- Closes the magnetic circuit round the rotor of a small brushless motor, and holds the magnets against their own spin.
- 8,000 a year, in dry indoor air.
- Datum: the motor's mounting face, z = 0.
- Twelve magnets are glued inside it: 12.36 mm over their backs, from z 3.7 to 6.9, each about 2.5 mm wide at its inner face. The field in the air gap is about 1 T.
- A rotor cap is pushed in from above. Its spigot is 12.43 mm across and 2 mm long, and its shoulder rests at z 7.7. The lowest 1.2 mm of the spigot is a comb, whose twelve teeth stand between the magnets.
- The fixed foot of the motor reaches up to z 2.0.
- Speed up to 50,000 rpm, torque 7 mN m.
- Outside diameter no more than 15 mm.

Flux sets the wall here, not strength. Half of one pole's flux, about 1 T x 1.25 x 3.2 mm, passes through the ring on each side. A wall of 0.65 mm and a height of 4.6 mm give 3.0 mm², so the average is 1.3 T. It is higher beside the magnets, but I expect it to stay under the steel's knee. At 0.5 mm the average alone would be 1.7 T.

Low-carbon free-cutting steel conducts flux well and turns quickly. The ring is turned and bored from tube in one chucking, so its wall is even and adds no imbalance. Blackening keeps rust off.

The 12.4 mm bore gives the cap a 0.03 mm press, with a 0.1 mm lead-in at the upper end. The ring runs 0.6 mm below the magnets and still clears the motor's foot by 1.1 mm. Spin stresses the steel itself by only about 10 MPa.

CAD program (build123d, mm):

```python
"""Flux ring, upright. Here z = 0 is its lower end, 3.1 mm above the motor's mounting face."""

from build123d import *

BELL_D = 13.7
RING_H = 4.6
RING_WALL = 0.65  # carries the magnets' flux under the steel's knee
RING_BORE = BELL_D - 2 * RING_WALL
RING_LEAD_IN = 0.1
EDGE = 0.15


def turned(profile):
    """A half section through points (radius, z), for revolving about Z."""
    with BuildSketch(Plane.XZ) as section:
        Polygon(*profile, align=None)
    return section.sketch


bore, out = RING_BORE / 2, BELL_D / 2
with BuildPart() as flux:
    revolve(turned([(bore, 0), (out - EDGE, 0), (out, EDGE), (out, RING_H), (bore + RING_LEAD_IN, RING_H), (bore, RING_H - RING_LEAD_IN)]), Axis.Z)

result = flux.part
```
